The opening angle of a clamp is set by making its rod train longer or shorter, and this spindle is the fixed half of that adjuster. Sizes in mm from the face where it seats on the clevis.
- Clevis: M12 thread, 18 long; beyond it the link swings.
- Nut: M12 x 1, threaded over the first 13 behind its front face. That face moves from 9 to 74.5 behind the seat and must meet a solid stop at 9.
- A sprung 2.5 mm ball sits in the nut, 16 behind its front face, with 0.8 of stroke. It should click once a turn and keep the setting.
- The tail runs into a hollow rod of 12.5 bore. Its bottom lies 97.5 behind the seat at the shortest setting.
- Axial force: 1,860 N pushing, 1,670 N pulling. The clevis's pin, which takes it, lies 3 above the spindle's axis.

Length is settled by the ball. At the longest setting it sits 74.5 + 16 = 90.5 mm behind the seat and still needs a groove under it. The spindle ends at 94, which also keeps all 13 mm of the nut's thread engaged and stays 3.5 short of the rod's bottom.

A collar, Ø17 and 9 long, seats on the clevis at one face and stops the nut with the other. Two flats of 14 mm on it take a spanner. The stud is 17 long, so it ends 1 mm before the link's space, and a neck behind its thread lets the shoulder seat.

The groove is 0.7 mm deep, cut lengthwise with a 3 mm ball-nosed cutter, so one groove gives one click a turn at every setting.

It is turned from 42CrMo4 and hardened to 34 HRC. Stress isn't the reason: 1,860 N on the stud's 9.4 mm neck is 27 MPa, and its lever of 3 mm to the clevis's pin adds 68 MPa of bending, which makes 95 MPa. The thread must survive many settings.

The part in FreeCAD (millimetres):

```python
"""Spindle. z = 0 is the shoulder against the clevis; the groove takes the detent's ball."""

import FreeCAD as App
import Part
from FreeCAD import Vector

SPINDLE_D, SPINDLE_L, SPINDLE_STUD, SPINDLE_AF, DETENT_GROOVE = 12, 85, 17, 14, (3, 0.7)
SPINDLE_COLLAR, SPINDLE_RELIEF = (17, 9), (10.6, 2.5)  # the nut meets the collar at the widest opening


def turned(profile):
    """A profile of (radius, z) revolved about Z."""
    points = [Vector(x, 0, z) for x, z in profile]
    face = Part.Face(Part.makePolygon(points + points[:1]))
    return face.revolve(Vector(0, 0, 0), Vector(0, 0, 1), 360)


r, (collar, width), (groove, deep) = SPINDLE_D / 2, SPINDLE_COLLAR, DETENT_GROOVE
end = -width - SPINDLE_L
relief = SPINDLE_RELIEF[0] / 2
part = turned([(0, end), (r - 0.8, end), (r, end + 0.8), (r, -width - SPINDLE_RELIEF[1]), (relief, -width - SPINDLE_RELIEF[1]),
               (relief, -width), (collar / 2, -width), (collar / 2, 0), (r - 1.3, 0), (r - 1.3, 4), (r, 4),
               (r, SPINDLE_STUD - 1.2), (r - 1.2, SPINDLE_STUD), (0, SPINDLE_STUD)])

for x in (-SPINDLE_AF / 2 - 4, SPINDLE_AF / 2):
    part = part.cut(Part.makeBox(4, collar, 2 * width, Vector(x, -collar / 2, -width)))

top = Vector(0, r - deep + groove / 2, -width - 8)
part = part.cut(Part.makeCylinder(groove / 2, SPINDLE_L, top, Vector(0, 0, -1)))
part = part.cut(Part.makeSphere(groove / 2, top))

result = part.removeSplitter()
Part.show(result)
```
